On two of a quadcopter's four rotors, those that turn clockwise seen from above, a nut holds the propeller on the motor. Heights count from the top face of the propeller's hub.
- The motor's stud is M5 × 0.8, left-hand, and ends 5 mm above the hub.
- The hub is polycarbonate, 13 mm across with a 5 mm bore. The nut presses on it with 300 N.
- The motor gives up to 0.025 N m and turns at up to 30,000 rpm.
- Pilots carry an 8 mm spanner.
- When the craft lands level and upside down, a hoop 14.8 mm above the hub's face must touch the ground before the nut does.
- It must be told at a glance from the right-hand nut, which is plain metal.
- 600 a year.

Turning from 8 mm hexagon bar gives the spanner flats for free and keeps the nut concentric, which matters at 30,000 rpm. Aluminium 6061-T6 is light and ample: 300 N on the engaged thread is under 10 MPa in shear.

The thread is blind and 6.5 mm deep. The stud enters 5 mm, so the nut always clamps the hub before the stud runs out of thread. The 4.2 mm drill goes on to 7.9 mm to give the tap its run-out.

The hexagon keeps its full corners up to 2.5 mm, above a 0.6 mm bevel at its foot. From there the flank curves in to a nose of 2.4 mm radius, so the nut offers no sharp end in a crash. At 13.2 mm high it stays 1.6 mm below the hoop. A 0.3 mm chamfer leads the stud in. Black anodising marks the left hand.

The part in CadQuery (millimetres):

```python
"""Nut left hand."""

import math
import cadquery as cq

STUD_D = 5
NUT_AF, NUT_H, NUT_HEX_H = 8, 13.2, 2.5
NUT_R = 4.65
NUT_NOSE_R, NUT_NOSE_ANGLE = 2.4, 22
NUT_THREAD_L, NUT_DRILL_D, NUT_DRILL_L, NUT_CHAMFER = 6.5, 4.2, 7.9, 0.3  # blind M5 thread


def nose_point(degrees):
    """Point on the nose of the bullet, as (r, z)."""
    a = math.radians(degrees)
    return NUT_NOSE_R * math.cos(a), NUT_H - NUT_NOSE_R + NUT_NOSE_R * math.sin(a)


shoulder, nose, tip = (NUT_R, NUT_HEX_H), nose_point(NUT_NOSE_ANGLE), (0, NUT_H)
point = NUT_DRILL_D / 2 / math.tan(math.radians(59))

nut = (
    cq.Workplane("XZ")
    .moveTo(*tip)
    .threePointArc(nose_point((90 + NUT_NOSE_ANGLE) / 2), nose)
    .tangentArcPoint(shoulder, relative=False)
    .lineTo(NUT_R, 2 * NUT_CHAMFER)
    .lineTo(NUT_R - 2 * NUT_CHAMFER, 0)
    .lineTo(STUD_D / 2 + NUT_CHAMFER, 0)
    .lineTo(STUD_D / 2, NUT_CHAMFER)
    .lineTo(STUD_D / 2, NUT_THREAD_L)
    .lineTo(NUT_DRILL_D / 2, NUT_THREAD_L)
    .lineTo(NUT_DRILL_D / 2, NUT_DRILL_L)
    .lineTo(0, NUT_DRILL_L + point)
    .close()
    .revolve(360, (0, 0), (0, 1))
)
hexagon = cq.Workplane("XY").polygon(6, NUT_AF / math.cos(math.radians(30))).extrude(NUT_H)

result = nut.intersect(hexagon)
```
